- Moving member of a microscope's vertical focus guide, travel 29 mm; 600 a year.
- Datum: x forward from the stage carrier's seat, y from the middle, z up from the rails' lower ends.
- Two hardened rails, 11 (x) x 10 (y) x 90: rear faces at x 0, vees outward at y ±45, M3 screws at y ±39, z 15, 45, 75.
- Above them, two stop blocks of the same section, 36 long; M3 screws along y at x 5.5, z 99.
- Carrier: M5 threads at y ±18, z 102.5 and 118.5; it also rests on the slide at z 126.5.
- Rack: 10 wide, back at x 17, z 31 to 79, M4 threads at z 39.25 and 69.25.
- Travel stop: fixed 4 mm pin from +y, reaching y 42.5, at x 15.5, z 44.5 when the slide is 1 mm below its top.
- Room: x up to 19, |y| up to 46, where the front cover's edge lies.
- Loads: 9.5 N m tilting from the stage; 990 N through rack and pin if a knob is forced.

The slide ties rails, rack and carrier together, and their faces must be parallel. It is milled from 6061, with both rail seats and the carrier's face cut in one set-up. Aluminium will do, because the rollers run only on the hardened rails. It is anodised black.

The section is a T. The 70 mm wide stem fits between the rails, and the 90 mm flange, 7 mm thick, backs them and gives their M3 screws 7 mm of thread. The whole is 18 mm thick, which leaves 1 mm to the front cover. The carrier's screw heads pass that edge, so they are sunk 6 mm.

A groove 1 mm deep keeps the rack in line.

The travel stop is a slot in the side, 33 mm long: 29 mm of travel plus the 4 mm pin. A forced knob presses the pin on its end with 990 N / (4 x 2.5 mm) = 99 MPa on average; the round pin may still dent the slot's end, so this is to be tested.

CAD program (build123d, mm):

```python
"""Focus slide, drawn where it sits in the microscope: the brief's datum is at x = 53, y = 0, z = 55.5 here."""

from build123d import *

X, Y, Z = Vector(1, 0, 0), Vector(0, 1, 0), Vector(0, 0, 1)
CUT = Mode.SUBTRACT
SIDES = (-1, 1)


def pairs(*points):
    """Each point on the left and on the right of the machine."""
    return [(x, side * y, z) for x, y, z in points for side in SIDES]


PITCH = {2: 0.4, 2.5: 0.45, 3: 0.5, 4: 0.7, 5: 0.8, 6: 1, 8: 1.25}
CLEAR = {2: 2.4, 2.5: 2.9, 3: 3.4, 4: 4.5, 5: 5.5, 6: 6.6, 8: 9}
CAP_HEAD = {2: 3.8, 2.5: 4.5, 3: 5.5, 4: 7, 5: 8.5, 6: 10, 8: 13}
COUNTERBORE = {m: head + (0.5 if m < 4 else 1) for m, head in CAP_HEAD.items()}
FOCUS_UP, FOCUS_DOWN = 1, 28
SLIDE_X, SLIDE_T, SLIDE_HALF, SLIDE_TOP = 53, 18, 45, 182
RAIL_T = 11
RAIL_W = 10
RAIL_L = 90
RAIL_HOLE_Y = 6
RAIL_HOLES = (-30, 0, 30)
MOVING_RAIL_Z = 100.5
RAIL_X, RAIL_SEAT, SLIDE_FRONT = SLIDE_X + RAIL_T / 2, SLIDE_X + RAIL_T, SLIDE_X + SLIDE_T
CAGE_STOP_Z = MOVING_RAIL_Z + RAIL_L / 2
CAGE_STOP_SCREW = 9
CARRIER_SCREWS = pairs((SLIDE_X, 18, 158), (SLIDE_X, 18, 174))
BLOCK_HALF = 64
TRAVEL_PIN = (68.5, BLOCK_HALF - 1.5, 100)
KNOB_Z = 67
DRIVE_M = 0.5
DRIVE_PINION = 24
DRIVE_WHEEL = 95
RACK_W = 10
COUNTER_Z = KNOB_Z + DRIVE_M * (DRIVE_PINION + DRIVE_WHEEL) / 2
RACK_SEAT = SLIDE_FRONT - 1
RACK_SCREWS = [(SLIDE_FRONT, 0, COUNTER_Z + z) for z in (-2, 28)]


def stand(at, along=Z, x_dir=None):
    """The place whose z runs along a direction."""
    return Location(Plane(origin=at, z_dir=along, x_dir=x_dir or (Y if abs(Vector(along).X) > 0.99 else X - Vector(along) * Vector(along).X)))


def moved(points, by):
    return [tuple(Vector(p) + by) for p in points]


def level(z):
    return Plane.XY.offset(z)


def side_view(y):
    """A sketch plane with x and z as its axes; it extrudes toward -y."""
    return Plane.XZ.offset(-y)


def outline(points):
    """A closed outline: (u, v) is a corner, (u, v, r) a rounded one, and (u, v, "arc") a point on an arc between its neighbours."""
    corner = lambda k: points[k % len(points)][:2]
    edges = [Edge.make_three_point_arc(corner(k - 1), corner(k), corner(k + 1)) if p[-1] == "arc" else Edge.make_line(corner(k), corner(k + 1))
             for k, p in enumerate(points) if points[(k + 1) % len(points)][-1] != "arc"]
    with BuildSketch() as sketch:
        add(Face(Wire(edges)))
        for u, v, r in (p for p in points if len(p) == 3 and p[2] not in ("arc", 0)):
            fillet(sketch.vertices().sort_by_distance((u, v, 0))[0], r)
    return sketch.sketch


def oblong(u0, u1, v0, v1, r=0):
    return [(u0, v0, r), (u1, v0, r), (u1, v1, r), (u0, v1, r)]


def both_sides(points):
    """An outline from its half at v > 0."""
    return [*points, *[(p[0], -p[1], *p[2:]) for p in reversed(points) if p[1]]]


def prism(plane, shape, depth, mode=Mode.ADD):
    extrude(plane * (outline(shape) if isinstance(shape, list) else shape), abs(depth), dir=plane.z_dir * (1 if depth > 0 else -1), mode=mode)


def bosses(places, along, d, length, mode=Mode.ADD):
    with Locations(*[stand(p, along) for p in places]):
        Cylinder(d / 2, length, align=(Align.CENTER, Align.CENTER, Align.MIN), mode=mode)


def drilled(places, along, d, depth):
    bosses(places, along, d, depth, CUT)


def tapped(places, along, m, depth):
    """Blind threads, with the core hole three pitches deeper."""
    drilled(places, along, m - PITCH[m], depth + 3 * PITCH[m])
    drilled(places, along, m, depth)


def counterbored(places, along, m, depth, sink):
    drilled(places, along, CLEAR[m], depth)
    drilled(places, along, COUNTERBORE[m], sink)


def rail_screws(y, z):
    return pairs(*[(RAIL_SEAT, y, z + dz) for dz in RAIL_HOLES])


RACK_GROOVE = (-RACK_W / 2, RACK_W / 2, COUNTER_Z - 16, COUNTER_Z + 44)
TRAVEL_SLOT, TRAVEL_SLOT_DEPTH = (TRAVEL_PIN[0] - 2.5, SLIDE_FRONT + 4, TRAVEL_PIN[2] - 2 - FOCUS_UP, TRAVEL_PIN[2] + 2 + FOCUS_DOWN), 3

with BuildPart() as part:
    section = both_sides([(SLIDE_X, SLIDE_HALF - RAIL_W), (RAIL_SEAT, SLIDE_HALF - RAIL_W), (RAIL_SEAT, SLIDE_HALF), (SLIDE_FRONT, SLIDE_HALF)])
    prism(level(SLIDE_TOP), section, MOVING_RAIL_Z - RAIL_L / 2 - SLIDE_TOP)
    prism(side_view(SLIDE_HALF), oblong(*TRAVEL_SLOT, 2.2), TRAVEL_SLOT_DEPTH, CUT)
    prism(Plane.YZ.offset(RACK_SEAT), oblong(*RACK_GROOVE, 4.5), SLIDE_FRONT - RACK_SEAT, CUT)  # keeps the rack in line
    drilled(rail_screws(SLIDE_HALF - RAIL_HOLE_Y, MOVING_RAIL_Z), X, 3, SLIDE_T - RAIL_T)
    counterbored(moved(CARRIER_SCREWS, X * SLIDE_T), -X, 5, SLIDE_T, 6)
    counterbored(moved(RACK_SCREWS, -X * SLIDE_T), X, 4, SLIDE_T, 5)
    for side in SIDES:
        tapped([(RAIL_X, side * (SLIDE_HALF - RAIL_W), CAGE_STOP_Z + CAGE_STOP_SCREW)], -side * Y, 3, 8)

result = part.part
```
